- This nut guides a pipette's volume screw, and its lower face fixes the end of the measuring stroke. 1 mm is 1 µL.
- Datum: that lower face, z = 0, with z upward.
- Screw: M8 × 1, nickel-plated brass. Its lower end moves between z = 3.7 and 14.2.
- The plunger's foot, with an 8 mm flange, slides inside the nut from as high as z = 12.75 down to z = 0.
- A sprung stop, 12 mm across with a 6.4 mm hole, presses up on the lower face with 8.5 N.
- Seat: a plastic (PEI) chassis, entered from below. Its bore is 11.4 mm at z = 12.5 and narrows to 11.2 mm at z = 22.5, where a shoulder with an 8.5 mm hole ends it. Below z = 11.5 it is over 12 mm.
- Pulling off the push button for calibration lifts the screw with up to 55 N, by estimate.
- Turning the volume dial twists the nut in its seat with up to 0.4 N·m, by estimate. It must not turn there.
- 5,000 a year; steam at 121 °C.

Wear in the thread or on the stop face would shift every volume, at 1 µL per millimetre. So the nut is metal: stainless 303, which machines freely, resists steam and does not gall on the plated brass screw. Turning makes the thread and the stop face true to each other.

The thread fills only the top 8.5 mm, about one screw diameter. Below it the bore opens to 8.5 mm for 14 mm of length. That gives the plunger's 8 mm flange 0.25 mm of clearance all round and leaves room for the screw's end at low settings.

The outside sits 0.1 mm tight in the chassis, and the ridges of a straight knurl stand out beyond that. Its top 10 mm tapers by 0.2 mm, like the seat, so the nut slides in freely at first and is pressed only over the last 9.5 mm or so, where the ridges bite deeper as it goes. It goes in from below against the shoulder, because the 55 N pull acts upward. On about 30 mm² of shoulder that is 55 / 30 = 1.8 MPa, little for PEI.

With a smooth outside, only friction would keep the nut from turning with the screw, and the plastic's grip slackens with repeated steam. So the taper carries a straight knurl, 60 ridges of 9 mm length at a pitch of 0.6 mm. Their crests stand out 0.1 mm beyond the surface between them and bite 0.15 mm deep; level with that surface they would bite only 0.05 mm. The nut is pressed in hot, and the plastic fills the grooves. The dial's 0.4 N·m is 70 N at a radius of 5.7 mm. On 60 flanks of 9 × 0.1 mm, together 54 mm², that is 70 / 54 = 1.3 MPa, little for PEI.

CAD program (build123d, mm):

```python
"""Volume nut."""

from math import radians, tan
from build123d import *

SPINDLE_D = 8
NUT_NOSE, NUT_D, NUT_TAPER, NUT_LENGTH, NUT_THREAD, NUT_BORE = 11.3, 11.5, 10, 22.5, 8.5, 8.5
KNURL_RIDGES, KNURL_CREST, KNURL_LENGTH, KNURL_BAR = 60, 0.1, 9, 0.3  # the crests stand out beyond the taper


def turned(*points):
    """A round solid from its half section, as (diameter, height)."""
    with BuildPart() as solid:
        with BuildSketch(Plane.XZ):
            Polygon(*[(d / 2, z) for d, z in points], align=None)
        revolve(axis=Axis.Z)
    return solid.part


def peg(d, z0, z1, taper=0):
    """A round of diameter d at z0, which narrows toward z1 by its taper."""
    return turned((0, z0), (d, z0), (d - 2 * abs(z1 - z0) * tan(radians(taper)), z1), (0, z1))


with BuildPart() as nut:
    add(turned((0, 0), (NUT_D, 0), (NUT_D, NUT_LENGTH - NUT_TAPER), (NUT_NOSE, NUT_LENGTH), (0, NUT_LENGTH)))  # tapered like its seat
    chamfer(nut.edges().filter_by(GeomType.CIRCLE).sort_by(Axis.Z)[-1], 0.4)
    add(peg(NUT_BORE, 0, NUT_LENGTH - NUT_THREAD), mode=Mode.SUBTRACT)
    Hole(SPINDLE_D / 2)
    # Straight knurl, pressed in hot: each ridge is the edge of a square bar that leans with the taper
    lean = (NUT_D - NUT_NOSE) / 2 / NUT_TAPER / radians(1)
    crest = (NUT_D + NUT_NOSE) / 4 + KNURL_CREST
    with Locations((0, 0, NUT_LENGTH - NUT_TAPER / 2)), PolarLocations(crest - KNURL_BAR / 2 ** 0.5, KNURL_RIDGES):
        Box(KNURL_BAR, KNURL_BAR, KNURL_LENGTH, rotation=(0, -lean, 45))

result = nut.part
```
